Design the lamination for a servo motor's stator: 5 N m rated, 15 N m peak, at up to 4,500 rpm with a ten-pole rotor. That makes 375 Hz in the iron. The finished stack is 90 mm long, and we need about 308,000 sheets a year.

All positions are from the motor's axis:
- The rotor is 66.6 mm across.
- The aluminium housing is bored to 122 H7 and must still grip the stack when warm.
- There are twelve coils, one to a tooth, each of 24 turns of 1.25 mm wire, with 0.35 mm for lining and play on each slot wall.
- Six M4 bolts run through the stack at radius 56, every 60° from the middle of a tooth.
- The leads of a brake pass through a sleeve 4.45 mm across at radius 55, 90° from the first bolt.

The sheets must hold together as one block before winding.

At 375 Hz thick iron would heat up, so the sheet is M270-35A, 0.35 mm thick. At this number one die stroke cuts slots, bore and rim together, which keeps them true to each other. The strip carries a bonding varnish that joins the stack.

The rim is 122.2 mm, 0.2 over the housing's bore, so the stack stays gripped as the aluminium grows. The bore is 68 mm, for an air gap of 0.7.

Each tooth is 10 mm wide, and its flanks run out to 50 mm from the axis. The slot's mouth is 2.6 mm, wide enough for the wire.

Behind a tooth the yoke is 11 mm deep, though half a tooth's flux needs only about 5. That leaves room for the 4.5 mm bolt and lead holes. They lie behind teeth, where the flux parts to both sides. There are three lead holes, 120° apart, of which one is used.

The part in build123d (millimetres):

```python
"""Stator sheet."""

import math
from build123d import *

CLEAR = {3: 3.4, 4: 4.5, 5: 5.5, 6: 6.6}
CUP_SCREW_R, CUP_SCREW_ANGLES = 56, range(0, 360, 60)  # the M4 bolts; they run through the stator's yoke behind the teeth and clamp it
LEAD_R, LEAD_HOLE = 55, 4.5  # the way of the brake's leads, above the axis
SLOTS = 12
SHEET_T = 0.35
STATOR_D, STATOR_BORE, STATOR_SHRINK = 122, 68, 0.2  # the aluminium housing grows 0.00116 a kelvin more: tight up to 190 C, with 90 MPa in its wall at 20 C
TOOTH_W, TOOTH_FROM, TOOTH_TO, TIP_R, SLOT_MOUTH, SLOT_ROUND = 10, 36.5, 50, 35.2, 2.6, 0.65


def polar(radius, angle):
    return radius * math.cos(math.radians(angle)), radius * math.sin(math.radians(angle))


def ring_of(radius, angles):
    return [polar(radius, angle) for angle in angles]


def turned(point, angle):
    (c, s), (x, y) = polar(1, angle), point[:2]
    return (c * x - s * y, s * x + c * y, *point[2:])


def outline(points, plane=Plane.XY):
    """A closed outline through (x, y), or (x, y, radius) where the corner is rounded."""
    with BuildSketch(plane) as sketch:
        Polygon(*[p[:2] for p in points], align=None)
        for radius in {p[2] for p in points if len(p) > 2}:
            corners = [p[:2] for p in points if p[2:] == (radius,)]
            fillet([v for v in sketch.vertices() if any(math.dist((v.X, v.Y), c) < 1e-4 for c in corners)], radius)
    return sketch.sketch


CUP_SCREWS = ring_of(CUP_SCREW_R, CUP_SCREW_ANGLES)
HALF_SLOT = 180 / SLOTS


def slot_points():
    """One half of a slot, which lies along x: from its mouth along the tooth to the middle of its floor."""
    flank = [turned((x, -TOOTH_W / 2, SLOT_ROUND), HALF_SLOT) for x in (TOOTH_FROM, TOOTH_TO)]
    return [(STATOR_BORE / 2 - 1, SLOT_MOUTH / 2), (TIP_R, SLOT_MOUTH / 2), flank[0][:2], flank[1], (TOOTH_TO / math.cos(math.radians(HALF_SLOT)), 0, SLOT_ROUND)]


def stator_outline():
    half = slot_points()
    with BuildSketch() as sketch:
        Circle((STATOR_D + STATOR_SHRINK) / 2)
        Circle(STATOR_BORE / 2, mode=Mode.SUBTRACT)
        with PolarLocations(0, SLOTS, HALF_SLOT):
            add(outline([*[(x, -y, *r) for x, y, *r in half[:-1]], *half[::-1]]), mode=Mode.SUBTRACT)
        with PolarLocations(LEAD_R, 3, 90):
            Circle(LEAD_HOLE / 2, mode=Mode.SUBTRACT)
        with Locations(CUP_SCREWS):
            Circle(CLEAR[4] / 2, mode=Mode.SUBTRACT)
    return sketch.sketch


with BuildPart() as sheet:
    extrude(stator_outline(), amount=SHEET_T)

result = sheet.part
```
